Staff switch off, charge and unlock the brakes of a robot at one place on its back. Please design the recess that holds these three fittings behind the rear cover, so that none sticks out to be knocked.

The cover is 3 mm ABS, bowed to a radius of about 900 mm and leaning in 14.5 degrees toward its foot. Its opening is 122 x 54 mm with 12 mm corners; take its centre as datum. Inside there is room from 40 below to 45 above, and 66.2 to either side, where the lamp housings stand.

The fittings need 3 mm panels:
- battery isolator: M22 thread, 27 mm nut, body 42 across behind, key 23 long in front;
- charging socket: M16, 20 across, 20 long in front with its cap;
- key switch: M16, 20 across.

Hands push with about 50 N. Rain reaches it. We build 60 a year.

Everything must sit behind a leaning, bowed face, so the rim has to follow that face. At 60 a year I print the cup in ABS, which takes any rim shape and bonds to the cover with ABS dissolved in solvent, which also fills the joint.

The pocket matches the opening. Its upright floor lies 31 mm behind the cover's face at mid-height, so the 23 mm key stays inside although the cover leans in below. The floor is 3 mm thick for the fittings. The walls above and below are 5 mm, which gives the rim its width for glue, with 0.2 mm left for the bond. At the two ends that would be too much: the cup would be 132 mm wide and clear the lamp housings by only 0.2 mm a side, less than a painted print can be trusted to keep. So the end walls are 4 mm, 130 mm over all, which leaves 1.2 mm a side.

The isolator's 22.3 mm hole lies 30 mm to one side, the 16.2 mm holes 12 and 45 mm to the other. That keeps 10 mm between isolator body and socket nut. Printed on its back, the cup needs no support inside. It is painted to match the cover.

CAD program (FreeCAD, mm):

```python
"""Service cup. Holds the isolator, the charging socket and the brake release behind the rear cover, here called the band.

The origin is level with the opening's centre, 12.7 mm outside the cover's face; y points into the robot, z up.
"""

import FreeCAD as App
import Part
from FreeCAD import Vector
from math import cos, radians, tan

WALL = 3  # formed panels
GLUE = 0.2  # bond line
BOW_R = 900
WAIST_Z = 360
BAND_LEAN = 14.5
SERVICE, SERVICE_Z, SERVICE_FLOOR = (122, 54), 311, 44
ISOLATOR_X = -30
CHARGE_X = 12
RELEASE_X = 45
PANEL_HOLES = (22.3, 16.2)


def band_inset(z, wall=0):
    return (WAIST_Z - z) * tan(radians(BAND_LEAN)) + wall / cos(radians(BAND_LEAN))


def plan(z, wall):
    """The body's outline seen from above, only the stretch around the cup."""
    radius = BOW_R - band_inset(SERVICE_Z + z, wall)
    bow = Part.makeCircle(radius, Vector(0, BOW_R, z), Vector(0, 0, 1), 262, 278)
    start, end = bow.Vertexes[0].Point, bow.Vertexes[-1].Point
    back = Part.makePolygon([end, Vector(end.x, 100, z), Vector(start.x, 100, z), start])
    return Part.Wire([bow] + back.Edges)


def band_body(wall):
    return Part.makeLoft([plan(z, wall) for z in (-40, 40)], True)


def rounded_block(width, height, radius, y):
    """Block from y inwards, as deep as the cup, with its four long edges rounded."""
    block = Part.makeBox(width, SERVICE_FLOOR, height, Vector(-width / 2, y, -height / 2))
    return block.makeFillet(radius, [e for e in block.Edges if e.BoundBox.YLength > SERVICE_FLOOR / 2])


def pierce(d, x):
    """Cutter for a round hole through the floor."""
    return Part.makeCylinder(d / 2, 3 * WALL, Vector(x, SERVICE_FLOOR - WALL, 0), Vector(0, 1, 0))


cup = rounded_block(SERVICE[0] + 8, SERVICE[1] + 10, 17, WALL)  # thinner at the ends, to clear the lamp housings
cup = cup.common(band_body(WALL + GLUE))
cup = cup.cut(rounded_block(SERVICE[0], SERVICE[1], 12, 0))
cup = cup.cut(pierce(PANEL_HOLES[0], ISOLATOR_X))
for x in (CHARGE_X, RELEASE_X):
    cup = cup.cut(pierce(PANEL_HOLES[1], x))

result = cup
Part.show(result)
```
